Inside a servomotor, loose wires lie beside a shaft turning at 4,000 rpm. This part keeps them apart and holds two connectors. Datum: the front face of a steel brake plate; distances run forward from it, in mm.

- Plate: bore 35; three M3 threads at radius 26.25, at 90, 210 and 330°. Wires pass outside 63 diameter.
- Inside: a toothed hub of 26.6 reaches 5 forward; beyond it the shaft is 17.
- A circuit board with a 31.4 bore lies from 23.1 to 24.7.
- Phase plug at x −22, y 0: body 15.2 × 10.4, a lug 1.2 out at each end, 9.5 high. It mates blind with the board and needs 0.4 of float.
- Brake connector, 7.4 wide, 5.8 high, 13 long, lying along y at x 22, y 1.5.
- 200 V wiring; warm, dry. 5,000 a year.

The wires need a closed wall round hub and shaft, and the plugs need holders that click. One moulding in PBT-GF30 V0 does both and insulates.

A 1.5 mm floor, 62 mm across, lies on the plate. A ring of 34.8 mm centres it in the plate's bore, and three screws hold it through bosses. From the floor a tube runs forward to 24.7 mm, through the board's bore, so no wire can slip past its end. Its bore is 28 mm at the tip and opens with 0.6° of draft, which clears the hub by 0.9 mm.

Two hooks hold the phase plug by its lugs, with 0.4 mm of float along x and 0.3 mm along y, and fences guide it. Two more hold the brake connector on saddles. Along y the phase plug's hooks lean in by 0.1 mm with their draft. That misses the 0.4 mm the plug needs: the last 0.1 mm comes only from bending a hook. Both of these hooks must lose 0.1 mm on the inside, from the floor to the catch, which leaves them 0.95 mm thick, and their windows must widen to match. The catches' tips stay where they are, and so do the hooks' backs, as a screw head lies close behind one of them. The hooks are 1.05 mm thick and bend by 0.5 mm. Over 9.7 and 8.4 mm of length that strains them by 0.8 and 1.1%, which this plastic stands. A window under each catch lets the mould's core form it without slides.

The part in build123d (millimetres):

```python
"""Lead guard. Its floor lies on the brake plate's front face, at z = 0.

z points to the rear, so all that lies forward of the plate has a negative z; x and y are as seen from behind.
"""

import math
from build123d import *

BRACKET_L = 34
FRAME_L = 54
FRAME_AT = BRACKET_L
HOUSING_AT = FRAME_AT + FRAME_L
SHEET, SHEETS = 0.5, 90
STACK_L = SHEET * SHEETS
STACK_AT = FRAME_AT + 3
INSULATOR_H = 9.5
BOARD_T = 1.6
RING_BOARD_AT = STACK_AT + STACK_L + INSULATOR_H
HOUSING_FLOOR = 59
BRAKE_L = 20
BRAKE_AT = HOUSING_AT + HOUSING_FLOOR - BRAKE_L
BRAKE_R = 26.25
AIR_GAP = 0.2
ARMATURE_T = 2.8
LINING_T = 5
PLATE_T, PLATE_D, PLATE_BORE = 2.8, 62, 35
ARMATURE_AT = BRAKE_AT - AIR_GAP - ARMATURE_T
LINING_AT = ARMATURE_AT - LINING_T
PLATE_AT = LINING_AT - PLATE_T
GUARD_T, GUARD_BORE, GUARD_TUBE_T, GUARD_DRAFT = 1.5, 28, 1.3, 0.6
GUARD_L = PLATE_AT - RING_BOARD_AT  # the tube ends in the connection board's bore
GUARD_PILOT, GUARD_ANGLES, GUARD_HOLE, GUARD_BOSS = (32.4, PLATE_BORE - 0.2, 1.5), (90, 210, 330), 3.2, (7, 2.2)
HOOK_T, HOOK_W, HOOK_CATCH, HOOK_NOSE, HOOK_WINDOW = 1.05, 5, 0.5, 1.8, (3, 5.6)
FENCE_T, FENCE_H, CLIP_PLAY = 1.2, 2.5, 0.2
PHASE_SOCKET, PHASE_PLACE = (16.7, 7.2, 9.2, PLATE_AT - GUARD_T - RING_BOARD_AT - BOARD_T), (-20.4, 0, 90)  # 3 poles at 5.08
PHASE_BODY = (15.2, 10.4)
PHASE_LUG = (1.2, 9.5)
PHASE_FLOAT = 0.4  # in the guard, so that it finds the socket as the housing closes
BRAKE_SOCKET, BRAKE_PLACE = (7.4, 5.8, 13, 19), (22, -5)  # JST SM, 2 poles, wire to wire; it lies on the guard, apart from the 200 V board
SOCKET_WALL = 0.7
DOWN = (Align.CENTER, Align.CENTER, Align.MAX)


def tan(angle):
    return math.tan(math.radians(angle))


def polar(radius, angle):
    return radius * math.cos(math.radians(angle)), radius * math.sin(math.radians(angle))


def half_section(*points):
    """A sketch of (radius, z) points, to revolve about z."""
    with BuildSketch(Plane.XZ) as sketch:
        Polygon(*points, align=None)
    return sketch.sketch


def tapered_block(z, place, size, height, draft=1.0):
    """A drafted rib or post that stands on the level z."""
    with BuildPart() as block:
        with BuildSketch(Plane.XY.offset(z)), Locations(place):
            Rectangle(*size)
        extrude(amount=height, taper=draft)
    return block.part


GUARD_SCREWS = [polar(BRAKE_R, angle) for angle in GUARD_ANGLES]
PHASE_BODY_X = PHASE_PLACE[0] - (PHASE_BODY[1] - PHASE_SOCKET[1]) / 2
BRAKE_CLIP_Y = BRAKE_PLACE[1] + BRAKE_SOCKET[2] / 2
HOOKS = [*[((PHASE_BODY_X, side * (PHASE_BODY[0] / 2 + PHASE_LUG[0] + PHASE_FLOAT)), -90 * side, PHASE_FLOAT, PHASE_LUG[1] + 0.2) for side in (-1, 1)],
         *[((BRAKE_PLACE[0] + side * (BRAKE_SOCKET[0] / 2 + CLIP_PLAY), BRAKE_CLIP_Y), 90 + 90 * side, CLIP_PLAY, FENCE_H + BRAKE_SOCKET[1] + 0.1) for side in (-1, 1)]]


def hook(play, catch):
    """It stands on z = 0, points to -z and looks along +x."""
    reach, lean, tip = play + HOOK_CATCH, catch * tan(GUARD_DRAFT), catch + HOOK_NOSE
    with BuildPart() as arm:
        with BuildSketch(Plane.XZ):
            Polygon((0, 0), (-HOOK_T, 0), (tip * tan(GUARD_DRAFT) - HOOK_T, -tip), (0, -tip), (reach, -catch - 0.3), (reach, -catch), (lean, -catch), align=None)
        extrude(amount=HOOK_W, both=True)
        add(tapered_block(0, (0, 0), (2 * HOOK_W, HOOK_W), -tip, GUARD_DRAFT), mode=Mode.INTERSECT)
    return arm.part


def hook_window():
    """The opening under a hook's catch."""
    with BuildSketch() as sketch:
        Rectangle(*HOOK_WINDOW, align=(Align.MIN, Align.CENTER))
    return sketch.sketch


bore, lean, (pilot_in, pilot_out, pilot_h) = GUARD_BORE / 2, GUARD_L * tan(GUARD_DRAFT), GUARD_PILOT
tube, rim = bore + GUARD_TUBE_T, PLATE_D / 2
with BuildPart() as guard:
    revolve(half_section((bore, -GUARD_L), (tube - 0.4, -GUARD_L), (tube, 1 - GUARD_L), (tube + lean, -GUARD_T - 0.5), (tube + lean + 0.5, -GUARD_T), (rim - 0.05, -GUARD_T),
                         (rim, 0), (pilot_out / 2, 0), (pilot_out / 2 - 0.05, pilot_h - 0.3), (pilot_out / 2 - 0.35, pilot_h), (pilot_in / 2 + 0.05, pilot_h), (pilot_in / 2, 0),
                         (bore + lean + 0.8, 0), (bore + lean, -0.8)), axis=Axis.Z)
    with Locations(*GUARD_SCREWS):
        Cone(GUARD_BOSS[0] / 2 - 0.2, GUARD_BOSS[0] / 2, GUARD_BOSS[1], align=DOWN)
        Cylinder(GUARD_HOLE / 2, GUARD_BOSS[1], align=DOWN, mode=Mode.SUBTRACT)
    for side in (-1, 1):
        # fences beside the phase plug; saddles and stops for the brake's socket
        add(tapered_block(-GUARD_T, (PHASE_BODY_X + side * (PHASE_BODY[1] / 2 + PHASE_FLOAT + FENCE_T / 2), 0), (FENCE_T, PHASE_BODY[0] / 2), -FENCE_H))
        end = BRAKE_CLIP_Y + side * BRAKE_SOCKET[2] / 2
        add(tapered_block(-GUARD_T, (BRAKE_PLACE[0], end - side * FENCE_T / 4), (BRAKE_SOCKET[0] - 1, FENCE_T), -FENCE_H))
        add(tapered_block(-GUARD_T, (BRAKE_PLACE[0], end + side * (FENCE_T / 2 + 0.1)), (BRAKE_SOCKET[0] - 2, FENCE_T), -FENCE_H - SOCKET_WALL + 0.1))
    for place, turn, play, catch in HOOKS:
        root = Location((*place, -GUARD_T), turn)
        extrude(root * hook_window(), amount=GUARD_T, dir=(0, 0, 1), mode=Mode.SUBTRACT)
        add(root * hook(play, catch))

result = guard.part
```
